A drone's two rotors and its steering servos sit on one upright post that does not turn. 200 posts are needed a year. Heights are from its foot; angles run anticlockwise from the lead outlet.

- Neighbours slide on with Ø12 bores: a foot socket (0 to 10.5), a clamp (up to 48.5), rotor blocks centred at 113.5 and 223.5, and servo carriers.
- Ø2 locating points enter at 45° and 225° at heights 5.5, 113.5 and 223.5, and at 180° at 144.5 and 192.5.
- On top, at 259.5, sits a stem with a Ø8.15 × 12 spigot, held by an M2 countersunk screw at 315°, 4 below the top.
- Six Ø1.75 and two Ø1.8 leads rise inside and leave at height 175. One Ø1.2 lead goes on to the top. A plastic guide, glued on at the outlet, lines it with a sleeve 14.3 × 7.3 outside and 0.8 thick, which keeps the leads off the edges.
- Loads: 57 N and 37 N of thrust, and 6 N m of bending between the carriers.
- Each rotor unit weighs about 0.65 kg. They hover at 49 and 54 Hz, the faster at 57 with the payload, which must not excite the post. At full thrust the faster one reaches 74 Hz.

Bending frequency rules here, not strength. The neighbours fix the outside at 12, so stiffness must come from the material. Steel has three times the stiffness of aluminium, which is worth 1.7 times the frequency. In flight the post first bends at over 70 Hz, above the faster rotor's 57 in hover. Full thrust takes that rotor to 74 Hz, which may meet the post's own frequency; flights with the thrust raised in steps and the vibration logged must still show that the post stays quiet there. I buy 42CrMo4 tube already quenched and tempered, saw it to 259.5, mill the openings and grind it to Ø11.96 so that the Ø12 bores slide on.

The 8 mm bore leaves a wall of about 2. The nine leads fill 41 % of it, so they can be drawn in as a bundle.

One port, 14.5 × 7.5 with round ends, lets eight leads out. It is the weakest section: the section modulus falls from 134 to roughly 55 mm³, and 6 N m then gives about 110 MPa, which is low for this steel. The carriers' holes lie on the opposite side.

Locating holes are Ø2.05 through one wall only. The top is bored to Ø8.2 for 13 mm, and its screw hole is countersunk. Nickel plating keeps rust off.

The model, in CadQuery:

```python
"""Mast. It is built with its foot at z = 0 and the lead outlet toward +x.

The heights and angles listed below are the drone's; MAST_Z and MAST_TURN are taken off them to give the post's own.
"""

import math
import cadquery as cq

CLEAR = {2: 2.4, 2.5: 2.9, 3: 3.4, 4: 4.5}
SUNK_HEAD = 2.24  # ISO 10642 head, in diameters
PLAY = 0.05
UPPER_Z, CAN_Z, LOWER_Z = 817, 762, 707  # above the drone's feet: upper rotor block, middle of the servo housing, lower rotor block
HEAD_Z, MAST_TOP = 591, 853  # underside of the foot socket, and top of the post
MAST_D = 11.96
MAST_ID = 8
MAST_LEDGE = 2.5
MAST_Z = HEAD_Z + MAST_LEDGE
MAST_TURN, LEAD_Z = 135, CAN_Z + 8  # eight of the nine leads leave by one port, between the servos
PORT_W, PORT_H, PORT_Z = 7.5, 14.5, LEAD_Z - 1.5
DOG_D = 2
SERVO_RISE = 10
EAR_Z = (-34, 14)
STEM_SEAT, STEM_SPIGOT, STEM_KEY_Z, STEM_SINK = 8.2, 12, -4, 0.4
BULKHEAD_KEY_Z = 8


def polar(r, angle, *rest):
    return (r * math.cos(math.radians(angle)), r * math.sin(math.radians(angle)), *rest)


def facing(point, way):
    """The workplane at a point whose z points that way."""
    return cq.Workplane(cq.Plane(origin=point, normal=way))


CARRIER_Z = [CAN_Z + SERVO_RISE + z for z in EAR_Z]
CARRIER_KEY = MAST_TURN + 180
MAST_KEYS = [*[(a, z) for z in (UPPER_Z, LOWER_Z, HEAD_Z + BULKHEAD_KEY_Z) for a in (0, 180)], *[(CARRIER_KEY, z) for z in CARRIER_Z]]  # angle, height
STEM_KEY = (90, MAST_TOP + STEM_KEY_Z)

mast = (
    cq.Workplane("XY")
    .circle(MAST_D / 2)
    .extrude(MAST_TOP - MAST_Z)
    .faces(">Z")
    .workplane()
    .cboreHole(MAST_ID, STEM_SEAT, STEM_SPIGOT + 1)
)
port = cq.Workplane("YZ").center(0, PORT_Z - MAST_Z).slot2D(PORT_H, PORT_W, 90).extrude(MAST_D)
mast = mast.cut(port)

keys = [facing(polar(MAST_D / 2, a - MAST_TURN, z - MAST_Z), polar(1, a - MAST_TURN, 0)) for a, z in (*MAST_KEYS, STEM_KEY)]
for key in keys[:-1]:
    mast = mast.cut(key.circle((DOG_D + PLAY) / 2).extrude(-MAST_D / 2))
mast = mast.copyWorkplane(keys[-1]).cskHole(CLEAR[2], SUNK_HEAD * 2 + 2 * STEM_SINK, 90, depth=MAST_D / 2)

result = mast
```
